A willow cutting, up to 210 mm long and 12 mm thick, drops out of a magazine tube. This part leads its foot forward into the drill.

It mounts on the front of a cross bar with one level slot for M5 slot nuts. Zero is the slot's middle in the bar's front face. The tube's axis is 19.4 mm ahead, and its bore is 26 mm. A gate swings across at 47 mm up. From 32 mm up, a turning wheel reaches 1.7 mm ahead of the bar's face.

The drill's catcher passes 36.5 mm ahead. It is 17 mm wide inside, and at loading its floor lies 64 to 94 mm down. A magnet on it, 39 mm ahead and 14.5 mm to the side, comes to 42 mm down at loading height.

Fit a 6 mm magnetic sensor (reach 5 mm) for that magnet, and a 4 mm light sensor, 36 mm long, that sees each cutting. Bark is rough: assume friction of 0.7. Ten a year.

The channel changes width as it descends, which is awkward to mill but free in printed PA12.

It starts 28 mm wide, more than the 26 mm tube, and drops straight. Then its back wall slopes forward at 60 degrees. Friction of 0.7 holds a stick up to 35 degrees, so it keeps sliding. On the slope the channel narrows to about 16 mm at the lip, inside the catcher's 17 mm. The front is open, so the cutting can lean out toward the drill.

The lip stands 35 mm ahead of the bar, 1.5 mm from the passing catcher. The top ends 1 mm under the gate, and a 2.5 mm recess in the back clears the wheel.

The magnetic sensor's bore opens beside the lip, 4 mm from the magnet. The light sensor lies square to the slope and flush in it, 28 mm up from the lip. Both go in from behind, away from the cuttings. Two ears take M5 screws 54 mm apart.

The part in FreeCAD (millimetres):

```python
"""Chute. Leads the cutting's foot forward, over the scoop; it is low enough for a cutting as long as its tube to tilt. The origin is in the front bar's front slot."""

import math
import FreeCAD as App
import Part
from FreeCAD import Vector

REAR = Vector(0, 1, 0)
FRONT = Vector(0, -1, 0)
FREE = {2.5: 2.9, 3: 3.4, 4: 4.5, 5: 5.5, 6: 6.6, 8: 8.6}  # clearance holes, ISO 273
CELL = 20
DRILL_Y = 38  # the drill stands between the front posts
SIDE_Z = 128
BAR_Z = SIDE_Z + CELL
BAR_YS = (140, 430)
LOAD_DROP = 90  # a cutting loads once lift and feed together are this far down, or further: holes of 158 to 188
SENSOR_D = 6
SENSOR_L = 16
SENSOR_GAP = 4
SCOOP_MAGNET = (14.5, 53, 196)
GLUE = 0.1  # room for epoxy round pins, magnets, bushes and rings
MAG_SHAFT = (180, 380)
DROP_W = 28
CHUTE_Y, CHUTE_Z, CHUTE_W, CHUTE_BOLTS, CHUTE_ANGLE, CHUTE_LIP = (95, 124.5), (100, 194), 40, 54, 60, 15
HEIGHT_SENSOR = Vector(SCOOP_MAGNET[0], DRILL_Y + SCOOP_MAGNET[1] + SENSOR_GAP, SCOOP_MAGNET[2] - LOAD_DROP)  # the gate waits for it
EYE_D, EYE_L, EYE_UP = 4, 36, 28  # a light sensor, flush in the slope so far up from the lip, sees each cutting come and go


def block(xs, ys, zs):
    """A block between two values of x, of y and of z; a single number is a size about zero."""
    spans = [sorted(s) if isinstance(s, (tuple, list)) else (-s / 2, s / 2) for s in (xs, ys, zs)]
    return Part.makeBox(*(b - a for a, b in spans), Vector(*(a for a, b in spans)))


def polar(r, angle, centre=(0, 0)):
    return centre[0] + r * math.cos(math.radians(angle)), centre[1] + r * math.sin(math.radians(angle))


EYE = Vector(0, *polar(EYE_UP, CHUTE_ANGLE, (CHUTE_Y[0], CHUTE_Z[0])))
EYE_WAY = Vector(0, *polar(1, CHUTE_ANGLE - 90))

face, slope = BAR_YS[0] - CELL / 2, math.tan(math.radians(CHUTE_ANGLE))
(lip_y, back_y), (lip, top) = [y - face for y in CHUTE_Y], [z - BAR_Z for z in CHUTE_Z]
low, knee = lip - 4, lip + (back_y - lip_y) * slope


def section(z, y, wide):
    r = wide / 2
    back, front = y - r, y - r - DROP_W
    return Part.Wire([
        Part.LineSegment(Vector(r, front, z), Vector(r, back, z)).toShape(),
        Part.Arc(Vector(r, back, z), Vector(0, y, z), Vector(-r, back, z)).toShape(),
        Part.LineSegment(Vector(-r, back, z), Vector(-r, front, z)).toShape(),
        Part.Arc(Vector(-r, front, z), Vector(0, front - r, z), Vector(r, front, z)).toShape(),
    ])


outline = [(lip_y, low), (lip_y + SENSOR_L, low), (0, low + 10), (0, top), (lip_y, top), (lip_y, low)]
profile = Part.Face(Part.makePolygon([Vector(-CHUTE_W / 2, y, z) for y, z in outline]))
chute = profile.extrude(Vector(CHUTE_W, 0, 0))
chute = chute.fuse(block(CHUTE_BOLTS + 14, (-7, 0), CELL - 2)).removeSplitter()
chute = chute.cut(block(CHUTE_W, (-2.5, 0), (MAG_SHAFT[0] - 2 - BAR_Z, top)))  # the Geneva wheel passes

drop = section(knee, back_y, DROP_W)
chute = chute.cut(Part.makeLoft([section(low, lip_y + (low - lip) / slope, CHUTE_LIP), drop], True))
chute = chute.cut(Part.Face(drop).extrude(Vector(0, 0, top - knee)))

for x in (-CHUTE_BOLTS / 2, CHUTE_BOLTS / 2):
    chute = chute.cut(Part.makeCylinder(FREE[5] / 2, 7, Vector(x, 0, 0), FRONT))

# the sensors go in from behind, their leads trailing
origin = Vector(0, face, BAR_Z)
chute = chute.cut(Part.makeCylinder((SENSOR_D + GLUE) / 2, -lip_y, HEIGHT_SENSOR - origin, REAR))
chute = chute.cut(Part.makeCylinder((EYE_D + GLUE) / 2, EYE_L, EYE - origin - EYE_WAY, EYE_WAY))

result = chute
Part.show(result)
```
